The upper end of a single-acting lift cylinder has to be closed round its 65 mm chromed plunger, which must be guided, sealed and wiped. The barrel's collar is 95 mm across, with an M82 x 2 thread 27 mm deep and above it a plain mouth of 83 mm, 5 mm deep. Bought seals are a lip seal 65 x 73 x 8, a wiper 65 x 77 x 7 and an O-ring 78 x 2.5. The relief opens at 175 bar, and at full stroke the plunger's piston strikes this part from below. A crosshead comes down to 80 mm above the collar, and the chain pulleys on either side of it, 77 mm apart, to 48 mm. Air must be let out after filling, and the seals changed on site. We make 100 cylinders a year.

I turn the gland from ductile iron, which slides well on a chromed plunger and is strong enough for the thread.

The worst case is the piston held against it at the relief: 17.5 MPa over the 83 mm mouth is 95 kN. About 23.5 mm of the M82 x 2 thread engages, and half of its cylinder, 3030 mm², shears at 31 MPa.

The 65.1 mm bore guides the plunger over some 44 mm. Above it lie a closed groove, 73 mm across and 9 wide, for the lip seal, and an open seat for the wiper. The O-ring sits on a 79 mm neck over the thread, squeezed to 2 mm in the mouth.

The head is 95 mm across and 35 high. An M5 bleed screw with a 2 mm hole opens just under the lip seal, where air gathers. Two 6 mm blind holes take a hook spanner.

The model, in FreeCAD:

```python
"""Free gland. Its lower end lies at Z = 0, the collar's top at Z = 30."""

import FreeCAD as App
import Part
from FreeCAD import Vector

NECK = 22
FREE_RAM = {"rod": 65, "collar": 95, "thread": 82}
RAM_THREAD = 30
RAM_HEAD = 35
PITCH = {3: 0.5, 4: 0.7, 5: 0.8, 6: 1, 8: 1.25, 10: 1.5, 12: 1.75, 16: 2, 20: 2.5, NECK: 1.5, 24: 3}
SIDES = (-1, 1)
X = Vector(1, 0, 0)
Y = Vector(0, 1, 0)
Z = Vector(0, 0, 1)
OUT = 1  # the threaded and pointed cutters begin this far outside the collar


def turned(points):
    """A round piece from its half section (radius, height)."""
    corners = [Vector(x, 0, z) for x, z in points]
    face = Part.Face(Part.makePolygon(corners + corners[:1]))
    return face.revolve(Vector(0, 0, 0), Z, 360)


def facing(shape, start, way):
    """Puts a round piece's foot at start, with its axis along way."""
    shape.Placement = App.Placement(start, App.Rotation(Z, way))
    return shape


def drilled(d, start, way, length):
    return Part.makeCylinder(d / 2, length, start, way)


def tapped(d, start, way, depth):
    """A blind thread, with the core hole and the drill's point below it."""
    pitch = PITCH[d]
    core, end = (d - pitch) / 2, depth + 2 * pitch
    return facing(turned([(0, -OUT), (d / 2, -OUT), (d / 2, depth), (core, depth), (core, end), (0, end + 0.6 * core)]), start, way)


def pointed(d, start, way, depth):
    """A blind hole that ends in the drill's point."""
    return facing(turned([(0, -OUT), (d / 2, -OUT), (d / 2, depth), (0, depth + 0.3 * d)]), start, way)


SEAL_GROOVE, BLEED_Z, BLEED_DEEP, SPANNER_HOLE = (45, 54), 37.5, 7, 6


def gland_section(ram):
    """It guides the plunger. The lip seal lies in a closed groove under the wiper, the O-ring in the thread's relief."""
    rod, thread, collar = ram["rod"] / 2, ram["thread"] / 2, ram["collar"] / 2
    top = RAM_THREAD + RAM_HEAD
    return [(rod + 0.6, 0), (thread - 1.5, 0), (thread, 1.5), (thread, RAM_THREAD - 4), (thread - 1.5, RAM_THREAD - 4), (thread - 1.5, RAM_THREAD), (collar, RAM_THREAD),
            (collar, top - 1), (collar - 1, top), (rod + 6.5, top), (rod + 6, top - 0.5), (rod + 6, top - 7), (rod + 0.05, top - 7),
            (rod + 0.05, SEAL_GROOVE[1]), (rod + 4, SEAL_GROOVE[1]), (rod + 4, SEAL_GROOVE[0]), (rod + 0.05, SEAL_GROOVE[0]), (rod + 0.05, 0.55)]


ram = FREE_RAM

r = ram["collar"] / 2
part = turned(gland_section(ram))
part = part.cut(tapped(5, Vector(r, 0, BLEED_Z), X * -1, BLEED_DEEP))
part = part.cut(drilled(2, Vector(r, 0, BLEED_Z), X * -1, r))
for s in SIDES:
    part = part.cut(pointed(SPANNER_HOLE, Vector(0, s * r, BLEED_Z), Y * -s, SPANNER_HOLE))

result = part
Part.show(result)
```
